Inside a solar aeroplane's wing, 6 mm foam ribs have to carry either a solar charge controller of 170 g or a motor contactor of 110 g, and one design of carrier should serve both, fifteen a year. Measured from the carrier's middle, the controller is an open board of 120 × 80 with 3.2 mm holes on 110 × 70 and, on the back, a foil heater of 60 × 24 centred 20 mm forward and 18 above, whose lead runs forward; the contactor's foot, 2.5 thick, has two holes 48 mm apart, 17 below the middle, and the rib has a 70 mm hole centred 13 mm aft and 5.5 above. Both units are held by 2.9 × 9.5 tapping screws, at three times their weight and down to -70 °C.

Foam can't hold a screw, so the carrier's job is to turn screw points into a glue area. The load is small: 170 g at three times its weight is 5 N.

The plate is 126 × 86 and only 2 mm thick. A window of 100 × 60 leaves a border 13 mm wide for glue, and saves weight. A bar 16 mm wide crosses the window 17 below the middle and carries the contactor's two bosses. The four for the controller stand at the corners.

All six bosses are 10 high and 7 across, with 2.3 mm pilot holes. That height takes the whole screw, and keeps the heater and its lead clear of the plate. The contactor's two bosses touch the controller's back 19.5 mm below the heater, so no solder joint may stand out there.

PA12 powder printing suits fifteen light, tough pieces with tall thin bosses, and needs no tool.

The part in build123d (millimetres):

```python
"""Equipment frame. Bonded on a rib: four bosses for a solar charge controller (tracker), and two on a bar for a contactor."""

from build123d import *

SIDES = (-1, 1)  # left, right
PILOT = 2.3  # for a 2.9 tapping screw
CUP_POSTS = (24, -17)
TRACKER_HOLES = (110, 70)
FRAME_PLATE = (126, 86, 2)
FRAME_BOSS = 10


def grid(dx, dy):
    return [(i * dx / 2, j * dy / 2) for i in SIDES for j in SIDES]


UP = (Align.CENTER, Align.CENTER, Align.MIN)
POSTS = [(side * CUP_POSTS[0], CUP_POSTS[1]) for side in SIDES]

long, high, thick = FRAME_PLATE
with BuildPart() as frame:
    with BuildSketch():
        RectangleRounded(long, high, 8)
        RectangleRounded(TRACKER_HOLES[0] - 10, TRACKER_HOLES[1] - 10, 4, mode=Mode.SUBTRACT)
        with Locations((0, CUP_POSTS[1])):
            Rectangle(TRACKER_HOLES[0], 16)
    extrude(amount=thick)
    with Locations(*grid(*TRACKER_HOLES), *POSTS):
        Cylinder(3.5, FRAME_BOSS, align=UP)
        Hole(PILOT / 2)

result = frame.part
```
